Between the shoulder and elbow of a 350 kg robot arm stands one link that leans 75° either way. We build 600 arms a year. The datum is the shoulder axis (y) at the arm's middle plane; z points to the elbow.

- Shoulder reducer: face at y = +150, pilot 340, 24 M12 on a 372 circle. An 8 mm pin on the same circle clocks it, and its spent grease leaves by an M8 port in the hub's rim.
- A pressed-in journal of 80 mm, 40 deep, at y = -107, steadies a crank.
- Elbow axis at z = 1,050: the housing between is 244 wide. Two bearings of 100 mm outside have their outer faces at y = ±177; caps with six M8 on a 132 circle seat at ±192.
- A linkage drives the elbow. Its crank, with a hub of 400 mm, turns beside the arm beyond y = -106. Behind the arm, above z = 200, its link and pins pass 130 mm from the axis line, between y = -180 and 28. A lever on the elbow housing, 100 mm deep and between y = -120 and 6, swings into the fork from behind, to 29° from the axis line.
- Stops: two 80 mm buffers on M12 studs for the linkage, and places to meet two buffers on the turret: one behind, at y = 50, and one of 100 mm in front, at y = 0 and z = 190. Cables run along the +y side in three M8 clamps.
- Peak loads: 19 kN m at the shoulder, with 93 kN along the arm at y = -60.

One hollow piece has to join a round hub to a wide fork, so it is a cored sand casting. Ductile iron stands the shocks at the stops, which grey iron might not.

The body is a closed box with 15 mm walls, which resists sideways bending from the off-centre pull, and twist when the turret swings the load. It widens from about 208 mm at the shoulder to 374 at the fork, and its depth grows toward the front only, to 270 mm. The back stays 54 mm from the axis line, clear of the linkage.

The weakest section lies just above the hub. There 19 kN m on about 750,000 mm³ gives 25 MPa, and the thrust with its offset brings the total to under 50. Stiffness, not strength, sets the walls, except where the turret's front buffer strikes.

That buffer stands 222 mm from the shoulder axis, so 19 kN m presses the arm onto it with 86 kN. The front wall, 15 mm thick and 200 mm wide inside, then bends to about 340 MPa at its edges if they are held fast, and to about 400 in the middle if they give. Soft ductile iron yields at 250, and a shock comes on top. As drawn the wall is too thin there: before the pattern is made, it must be thickened inward to 40 mm, right across from z = 100 to 280, which brings the stress below 100 MPa.

The fork's cheeks are 65 mm thick at the bearings and leave 5 mm of air beside the elbow housing. Bosses for the buffers and a hollow heel are cast on, as are three bosses for cable clamps.

CAD program (build123d, mm):

```python
"""Lower arm."""

from collections import namedtuple
from functools import cache
from math import atan2, cos, degrees, hypot, radians, sin, tan
from build123d import *

ARM_LENGTH = 1050
CRANK_LENGTH = 410
ELBOW_RISE = 200
LINK_ASIDE = 60  # from the arm's middle plane to the link's, toward -y
SPREAD_RANGE = (30, 149)
OVERRUN = 2  # from the controller's limits to the buffers
HERE, FLIP, NEAR, FAR = Location(), Rot(180, 0, 0), Rot(90, 0, 0), Rot(-90, 0, 0)  # NEAR turns +z to -y, FAR to +y
ARM_END = Pos(0, 0, ARM_LENGTH)


def up(z):
    return Pos(0, 0, z)


def polar(radius, angle):
    return radius * cos(radians(angle)), radius * sin(radians(angle))


def bolt_circle(d, count, first=0):
    return tuple(polar(d / 2, first + 360 * k / count) for k in range(count))


def grid(xs, ys):
    return tuple((x, y) for x in xs for y in ys)


STOCK = 3
DRAFT = 1.5
LEAD_IN = 1
TIGHT = 0.02
CORD, GROOVE_WIDTH, GROOVE_DEPTH = 3, 4, 2.4  # O-rings and their grooves: squeezed by a fifth
PITCH = {3: 0.5, 4: 0.7, 5: 0.8, 6: 1, 8: 1.25, 10: 1.5, 12: 1.75, 16: 2, 20: 1.5}  # M20 is the fine thread of cable entries
TAP_DRILL = {3: 2.5, 4: 3.3, 5: 4.2, 6: 5, 8: 6.8, 10: 8.5, 12: 10.2, 16: 14, 20: 18.5}
OUTLET_SCREW = {6: 8, 8: 10, 12: 16}  # by thread, the length of the screw that closes a grease outlet
TOOLING = 6.6
Holes = namedtuple("Holes", "at spots d depth kind sink bore", defaults=("drilled", None, 0))  # kind: drilled, reamed, tapped (through), blind (tapped), port (tapped, and drilled as deep as bore); sink: (d, depth)
Seat = namedtuple("Seat", "at d depth cored", defaults=(0,))  # a bore with a lead-in; cored: what is open before it is cut
Facing = namedtuple("Facing", "at outer inner height spigot", defaults=(STOCK, False))  # a ring cut down to "at"; spigot: its inner wall is a pilot
Rim = namedtuple("Rim", "at d size inside", defaults=(LEAD_IN, False))  # a round edge of the face "at", broken; on a cast wall by more than its skin strays
Groove = namedtuple("Groove", "at bore")  # in a face, for an O-ring of that bore
Drain = namedtuple("Drain", "radius d depth mouth thread")  # a pocket in a reducer's seat, at that radius; a radial port meets it at that depth, from the radius of its mouth
DOWEL_D, DOWEL_LENGTH, DOWEL_IN = 8, 24, 11  # and how much of it is pressed in
CENTRE = ((0, 0),)


def pin_at(bolts):
    """The place of the pin that clocks a flange: midway between its last screw and its first, with x pointing outward."""
    x, y = bolts[0]
    return Rot(0, 0, degrees(atan2(y, x)) - 180 / len(bolts)) * Pos(hypot(x, y), 0)


def pin_hole(at, depth=DOWEL_LENGTH - DOWEL_IN + 1):
    return Holes(at, CENTRE, DOWEL_D, depth, "reamed")


def drain(at, way):
    """The pocket and the port, along the x of at, by which spent grease leaves on the side of a reducer that lies opposite its nipple"""
    return (Holes(at, ((way.radius, 0),), way.d, way.depth + way.thread / 2, "pocket"),
            Holes(at * Pos(way.mouth, 0, -way.depth) * Rot(0, 90, 0), CENTRE, way.thread, OUTLET_SCREW[way.thread] + 3, "port", bore=way.mouth - way.radius - way.d / 2 + 3))


BEARINGS = {"6004": (20, 42, 12, 70), "6205": (25, 52, 15, 130), "6304": (20, 52, 15, 145), "6304 NR": (20, 52, 15, 150), "6206": (30, 62, 16, 200), "6007": (35, 62, 14, 155), "6208": (40, 80, 18, 370),
            "6011": (55, 90, 18, 385), "6016": (80, 125, 22, 850), "32010": (50, 80, 20, 370), "32013": (65, 100, 23, 630)}  # bore, outside, width, grams
Reducer = namedtuple("Reducer", "pilot pilot_length flange flange_length body body_length carrier height bore case_bolts case_thread carrier_bolts carrier_thread ratio kg ways")
Ways = namedtuple("Ways", "d circle first")
SHOULDER_REDUCER = Reducer(340, 8, 400, 35, 346, 148, 310, 159, 56, bolt_circle(372, 24, 7.5), 12, bolt_circle(275, 20, 86), 16, 190, (30, 56, 2.4), Ways(40, 170, 0))
HUB_FACE, HUB_D, HUB_FLANGE = 150, 400, 34
HUB_DRAIN, HUB_DRAIN_ANGLE = Drain(158, 10, 21, HUB_D / 2 + 1, 8), 60  # to the rear, between two of the reducer's screws
Buffer = namedtuple("Buffer", "d height thread stud")
STOP_BUFFER = Buffer(80, 40, 12, 20)
ARM_ROWS = ((0, -110, 54, -84, 124, 26), (130, -158, 54, -90, 132, 26), (240, -180, 54, -102, 142, 28), (360, -190, 54, -146, 166, 30), (480, -202, 54, -182, 184, 30),
            (640, -218, 52, -187, 187, 30), (850, -180, 52, -187, 187, 30), (980, -136, 52, -187, 187, 30), (1060, -88, 52, -187, 187, 30))
ARM_WALL, ARM_HOLLOW, ARM_BARREL, ARM_BARREL_FACE = 15, (70, 865), 290, 102
JOURNAL_FACE, JOURNAL_IN = ARM_BARREL_FACE + 5, 40  # the journal that steadies the crank
FORK_HALF, FORK_ROOT, EAR_D, EAR_FACE = 127, 885, 186, 192
FORK_SLOPE = Pos(16, 0, FORK_ROOT) * Rot(0, 60, 0)  # the root falls away behind, for the elbow's lever
ARM_CLAMPS = (266, 152), (610, 192), (760, 192)  # along the arm, and the boss's face
ARM_HEEL, HEEL_Y, HEEL_WIDTH = ((0, -140, 110), (300, -132, -80)), 50, 80  # meets the turret's rear buffer; at root and tip: x, z from, z to
HEEL_ROOM = (40, -115, 58), (265, -112, -82)
FOREARM_STOP = 205  # where the buffer at the fork's root bears, along the forearm
LINK_KNEE = 68  # where the other one bears, on the link's inner edge
ELBOW_CAP = (156, 10, bolt_circle(132, 6), 8)
FOREARM_SIDE = ((102, 52), (90, 85), (84, 135), (81, 200), (81, 450), (82, 700), (87, 820), (96, 882))  # radius, z


def outline(points):
    """A face in XY through points; a third number rounds that corner."""
    with BuildSketch() as sketch:
        Polygon(*[p[:2] for p in points], align=None)
        for x, y, *radius in points:
            if radius:
                fillet(sketch.vertices().sort_by_distance((x, y, 0))[0], radius[0])
    return sketch.face()


def oblong(width, height, radius):
    return outline([(a * width / 2, b * height / 2, radius) for a, b in ((-1, -1), (1, -1), (1, 1), (-1, 1))])


def spin(points, at=HERE, mode=Mode.ADD):
    """Revolves an outline of (radius, z) about the z of at."""
    revolve(at * NEAR * outline(points), Axis.Z.located(at), mode=mode)


def rod(d, z0, z1, at=HERE, mode=Mode.ADD, bore=0):
    spin([(bore / 2, z0), (d / 2, z0), (d / 2, z1), (bore / 2, z1)], at, mode)


def prism(face, z0, z1, at=HERE, mode=Mode.ADD):
    extrude(at * up(z0) * face, z1 - z0, dir=Plane(at).z_dir, mode=mode)


def block(xs, ys, zs, at=HERE, mode=Mode.ADD):
    prism(outline([(xs[0], ys[0]), (xs[1], ys[0]), (xs[1], ys[1]), (xs[0], ys[1])]), *zs, at, mode)


def boss(d, z0, z1, at=HERE, mode=Mode.ADD, angle=DRAFT, corner=0):
    """A cast boss that is d across at z1, and grows by the draft toward z0; corner rounds its rim."""
    spin([(0, z0), (d / 2 + abs(z1 - z0) * tan(radians(angle)), z0), (d / 2, z1, corner) if corner else (d / 2, z1), (0, z1)], at, mode)


def drill_depth(holes):
    return holes.bore or holes.depth + (2 if holes.kind == "reamed" else 3 * PITCH[holes.d])


def cut_outline(f):
    """Half the section of what a facing, a groove, a broken rim, a seat or a hole takes away."""
    if isinstance(f, Facing):
        r, top = f.inner / 2, f.height + 1
        lead = [(r - LEAD_IN, top), (r - LEAD_IN, f.height - STOCK), (r, f.height - STOCK - LEAD_IN)] if f.spigot else [(r, top)]
        return [(r, 0), (f.outer / 2, 0), (f.outer / 2, top), *lead]
    if isinstance(f, Groove):
        inner, outer = ((f.bore + CORD + way * GROOVE_WIDTH) / 2 for way in (-1, 1))
        return [(inner, -GROOVE_DEPTH), (outer, -GROOVE_DEPTH), (outer, 0), (inner, 0)]
    r = f.d / 2
    if isinstance(f, Rim):
        out = -f.size if f.inside else f.size
        return [(r - out, 0), (r + out, -2 * f.size), (r + out, 0)]
    if isinstance(f, Seat):
        return [(0, -f.depth), (r, -f.depth), (r, -LEAD_IN), (r + LEAD_IN, 0), (0, 0)]
    mouth = [(f.sink[0] / 2, 0), (f.sink[0] / 2, -f.sink[1]), (r, -f.sink[1])] if f.sink else [(r, 0)]
    floor = [(0, -f.depth)]
    if f.kind in ("blind", "port", "reamed"):
        core = r - 0.1 if f.kind == "reamed" else TAP_DRILL[f.d] / 2
        floor = [(core, -f.depth), (core, -drill_depth(f)), (0, -drill_depth(f) - core / tan(radians(59)))]
    return [(0, 0), *mouth, (r, -f.depth), *floor]


def machine(*features):
    """Cuts facings, grooves, seats and holes."""
    cuts = []
    for f in features:
        cut = Solid.revolve(NEAR * outline(cut_outline(f)), 360, Axis.Z)
        cuts += [f.at * Pos(*spot) * cut for spot in getattr(f, "spots", [(0, 0)])]
    add(cuts, mode=Mode.SUBTRACT)


def between_rows(rows, z):
    """The row at z, on curves that pass through the given rows and never overshoot them."""
    rates = [[(v - u) / (b[0] - a[0]) for u, v in zip(a, b)] for a, b in zip(rows, rows[1:])]
    slopes = [rates[0], *([2 * p * q / (p + q) if p * q > 0 else 0 for p, q in zip(a, b)] for a, b in zip(rates, rates[1:])), rates[-1]]
    k = max(i for i in range(len(rates)) if i == 0 or rows[i][0] <= z)
    h = rows[k + 1][0] - rows[k][0]
    t = (z - rows[k][0]) / h
    return [(1 + 2 * t) * (1 - t) ** 2 * a + t * (1 - t) ** 2 * h * p + t * t * (3 - 2 * t) * b + t * t * (t - 1) * h * q
            for a, b, p, q in zip(rows[k], rows[k + 1], slopes[k], slopes[k + 1])]


def section(row, parting, wall=0):
    """A rounded box section whose sides lean in from the parting plane, x = 0 or y = 0."""
    x0, x1, y0, y1, r = row[1] + wall, row[2] - wall, row[3] + wall, row[4] - wall, row[5] - wall
    lean = tan(radians(DRAFT))
    if parting == "x":
        return outline([(x0, y0 - x0 * lean, r), (0, y0), (x1, y0 + x1 * lean, r), (x1, y1 - x1 * lean, r), (0, y1), (x0, y1 + x0 * lean, r)])
    return outline([(x0 - y0 * lean, y0, r), (x1 + y0 * lean, y0, r), (x1, 0), (x1 - y1 * lean, y1, r), (x0 + y1 * lean, y1, r), (x0, 0)])


def sculpt(rows, parting, count, wall=0, span=None, mode=Mode.ADD):
    """Lofts a flowing body along z through evenly spaced sections; with wall, the room inside it."""
    z0, z1 = span or (rows[0][0], rows[-1][0])
    heights = [z0 + (z1 - z0) * k / (count - 1) for k in range(count)]
    loft([up(z) * section(between_rows(rows, z), parting, wall) for z in heights], mode=mode)


SIDES = NEAR, FAR * Rot(0, 0, 180)  # both with y upward


def hub_cuts(at):
    """Where a shoulder reducer's case is screwed on."""
    return (Facing(at, HUB_D + 8, SHOULDER_REDUCER.pilot - 12), Seat(at, SHOULDER_REDUCER.pilot, SHOULDER_REDUCER.pilot_length + 1, SHOULDER_REDUCER.pilot - 10),
            Holes(at, SHOULDER_REDUCER.case_bolts, 12, 23, "blind"), pin_hole(at * pin_at(SHOULDER_REDUCER.case_bolts)))


ARM_HUB = hub_cuts(FAR * up(HUB_FACE))
ARM_RIM = Rim(ARM_HUB[0].at, HUB_D)
ARM_SUMP, ARM_DRAIN = drain(ARM_HUB[0].at * Rot(0, 0, HUB_DRAIN_ANGLE), HUB_DRAIN)
ARM_EARS = tuple((Facing(ARM_END * side * up(EAR_FACE), EAR_D + 6, 90), Holes(ARM_END * side * up(EAR_FACE), ELBOW_CAP[2], ELBOW_CAP[3], 16, "blind")) for side in SIDES)
ARM_BORES = tuple(Seat(ARM_END * side * up(EAR_FACE), BEARINGS["32013"][1], EAR_FACE - FORK_HALF, BEARINGS["32013"][1] - 2 * STOCK) for side in SIDES)
ARM_JOURNAL = (Facing(NEAR * up(JOURNAL_FACE), 104, 68), Seat(NEAR * up(JOURNAL_FACE), BEARINGS["6016"][0] - TIGHT, JOURNAL_IN, BEARINGS["6016"][0] - 2 * STOCK))
HUB_TOOLING = Holes(FAR * up(HUB_FACE + STOCK), bolt_circle(372, 6, 75)[:2], TOOLING, HUB_FLANGE + 3 * STOCK)
ARM_CLAMP_TAPS = tuple(Holes(Pos(0, face, z) * SIDES[1], CENTRE, 8, 16, "blind") for z, face in ARM_CLAMPS)
ARM_TOOLING = tuple(Holes(side * up(round(abs(between_rows(ARM_ROWS, z)[column])) + 1), grid((-125 * way, 15 * way), (z,)), TOOLING, 2 * ARM_WALL)
                    for side, way, column in zip(SIDES, (1, -1), (3, 4)) for z in (230, 840))
ARM_STOPS = (Holes(ARM_END * Rot(0, SPREAD_RANGE[0] - OVERRUN - 90, 0) * Pos(-FOREARM_STOP, 0, ELBOW_RISE - FOREARM_SIDE[3][0] - STOP_BUFFER.height), CENTRE, STOP_BUFFER.thread, STOP_BUFFER.stud + 3, "blind"),
             Holes(Pos(polar(CRANK_LENGTH, SPREAD_RANGE[1] + OVERRUN)[1] + LINK_KNEE - STOP_BUFFER.height, 10 - LINK_ASIDE) * Rot(0, 90, 0), CENTRE, STOP_BUFFER.thread, STOP_BUFFER.stud + 3, "blind"))


def heel(rows, width, mode=Mode.ADD):
    loft([Pos(x, HEEL_Y, (z0 + z1) / 2) * Rot(0, 90, 0) * oblong(z1 - z0, width + 2 * (rows[1][0] - x) * tan(radians(DRAFT)), 8) for x, z0, z1 in rows], ruled=True, mode=mode)


@cache
def arm_outside():
    barrel, hub, ear = ARM_BARREL / 2, HUB_D / 2, EAR_D / 2
    with BuildPart() as part:
        sculpt(ARM_ROWS, "x", 18)
        spin([(0, -JOURNAL_FACE - STOCK), (46, -JOURNAL_FACE - STOCK), (46, -ARM_BARREL_FACE), (barrel, 4 - ARM_BARREL_FACE, 16),
              (barrel, HUB_FACE - HUB_FLANGE - 8, 20), (hub, HUB_FACE - HUB_FLANGE, 5), (hub, HUB_FACE + STOCK), (0, HUB_FACE + STOCK)], FAR)
        spin([(0, -EAR_FACE - STOCK), (ear, -EAR_FACE - STOCK, 6), (ear, EAR_FACE + STOCK, 6), (0, EAR_FACE + STOCK)], ARM_END * FAR)
        for tap in ARM_CLAMP_TAPS:
            boss(44, -25, 0, tap.at, angle=5, corner=2)
        boss(STOP_BUFFER.d + 4, -40, 0, ARM_STOPS[0].at, angle=30)  # the two buffers keep the linkage from folding flat, either way
        boss(STOP_BUFFER.d + 2, -110, 0, ARM_STOPS[1].at)
        heel(ARM_HEEL, HEEL_WIDTH)
    return part.part


@cache
def arm_room():
    inside, cored, boss_end = ARM_BARREL / 2 - 18, ARM_JOURNAL[1].cored / 2, JOURNAL_IN + 6 - JOURNAL_FACE
    with BuildPart() as part:
        sculpt(ARM_ROWS, "x", 14, ARM_WALL, ARM_HOLLOW)
        rod(HUB_D + 20, HUB_FACE - HUB_FLANGE - 2, HUB_FACE + 50, FAR, Mode.SUBTRACT)
        spin([(0, -JOURNAL_FACE - 70), (cored, -JOURNAL_FACE - 70), (cored, boss_end), (58, boss_end, 4), (62, 20 - ARM_BARREL_FACE, 8), (inside, 20 - ARM_BARREL_FACE, 10),
              (inside, HUB_FACE - HUB_FLANGE, 10), (0, HUB_FACE - HUB_FLANGE)], FAR)
        heel(HEEL_ROOM, HEEL_WIDTH / 2)
        rod(STOP_BUFFER.d / 2 + 4, -120, -2 * STOP_BUFFER.stud, ARM_STOPS[1].at)
        for tap in ARM_CLAMP_TAPS:
            rod(30, -32, 0, tap.at, Mode.SUBTRACT)
        rod(SHOULDER_REDUCER.pilot - 2 * STOCK, HUB_FACE - 12, HUB_FACE + 40, FAR)
        block((-60, 150), (-EAR_FACE, EAR_FACE), (-ARM_WALL, 60), FORK_SLOPE, Mode.SUBTRACT)
        for root, start in ((up(FORK_ROOT), -280), (FORK_SLOPE, -60)):
            prism(Pos(-200, 0) * oblong(400, 2 * FORK_HALF, 30), start, 120, root * Rot(0, 90, 0))
        boss(STOP_BUFFER.d + 2, -38, 0, ARM_STOPS[0].at, Mode.SUBTRACT, 20)
        prism(Pos(-58, 0) * oblong(90, 150, 40), ARM_HOLLOW[1] - 10, FORK_ROOT + 10)
        rod(ARM_BORES[0].cored, -EAR_FACE - 40, EAR_FACE + 40, ARM_END * FAR)
    return part.part


def arm_mouths():
    """Countersinks where the tooling holes meet the arm's curved sides."""
    places = [holes.at * Pos(*spot) for holes in ARM_TOOLING for spot in holes.spots]
    drops = [(arm_outside().find_intersection_points(Axis(at * FLIP))[0][0] - at.position).length for at in places]
    return [Rim(at * up(1.5 - round(drop, 1)), TOOLING, 1.5 + LEAD_IN, True) for at, drop in zip(places, drops)]


@cache
def make_lower_arm():
    with BuildPart() as part:
        add(arm_outside())
        add(arm_room(), mode=Mode.SUBTRACT)
        machine(*ARM_HUB, *ARM_JOURNAL, *ARM_EARS[0], *ARM_EARS[1], *ARM_BORES, *ARM_CLAMP_TAPS, *ARM_STOPS, *ARM_TOOLING, HUB_TOOLING, ARM_SUMP, ARM_DRAIN)
        machine(ARM_RIM, *arm_mouths())
    return part.part


result = make_lower_arm()
```
